- Job: interrupt a slotted optical sensor, so that a linear axis finds its home position.
- Datum: midpoint between two M3 threads, 10 mm apart along the travel, in the moving plate's face.
- The sensor's slot runs parallel to the travel, with its centre 18.5 mm to the side of the datum. It is 5 mm wide, and its floor is 8 mm and its mouth 18 mm above the sensor's foot. The beam crosses it 15 mm above the foot.
- On three axes the flag is fixed to the face that looks at the sensor, 24 mm from the sensor's foot. There a drive belt runs along the travel between datum and slot, 8 to 10.3 mm beside the datum, with its edge 2.65 mm from that face.
- On the fourth it is fixed to the plate's far face, 21 mm from the foot; the plate ends 8 mm beside the datum.
- One part must serve all four. Speeds reach 600 mm/s; there is no load but its own inertia.
- Indoors, some flux fume. 1,200 a year.

Nothing loads this part, so position and cost decide. It is an L of 1.2 mm steel, laser-cut with one bend and zinc plated against flux fume.

The plate is 20 mm wide, with two 3.4 mm holes at 10 mm pitch. It clears the belt's edge by 2.65 - 1.2 = 1.45 mm. The leg's middle lies 18.5 mm from the holes, which leaves (5 - 1.2) / 2 = 1.9 mm on each side in the slot.

The leg's depth has to suit both mountings. At 13 mm over the plate's outer face, it ends 24 - 13 = 11 mm above the sensor's foot on three axes: 7 mm into the slot, 4 mm past the beam and 3 mm off the slot's floor. On the fourth the flag lies on the far face, and the leg ends at 21 + 1.2 - 13 = 9.2 mm, still 1.2 mm off the floor. A leg 2 mm longer would strike there.

CAD program (CadQuery, mm):

```python
"""Home flag."""

import cadquery as cq

CLEAR = {2: 2.4, 3: 3.4, 4: 4.5, 5: 5.5, 6: 6.6, 8: 9, 10: 11}  # ISO 273 medium
SKIN = 1.2
FLAG_PITCH = 10
FLAG_REACH = 18.5

front = -(FLAG_REACH + SKIN / 2)
outer = 2 * SKIN  # outside radius of the bend

# The bent sheet, seen from the side
flag = (
    cq.Workplane("YZ")
    .moveTo(4.5, 0)
    .lineTo(front + outer, 0)
    .tangentArcPoint((front, -outer), relative=False)
    .lineTo(front, -13)
    .lineTo(front + SKIN, -13)
    .lineTo(front + SKIN, -outer)
    .tangentArcPoint((front + outer, -SKIN), relative=False)
    .lineTo(4.5, -SKIN)
    .close()
    .extrude(10, both=True)
)

# Screw holes
flag = (
    flag.faces(">Z")
    .workplane(origin=(0, 0, 0))
    .rarray(FLAG_PITCH, 1, 2, 1)
    .hole(CLEAR[3], SKIN)
)

result = flag
```
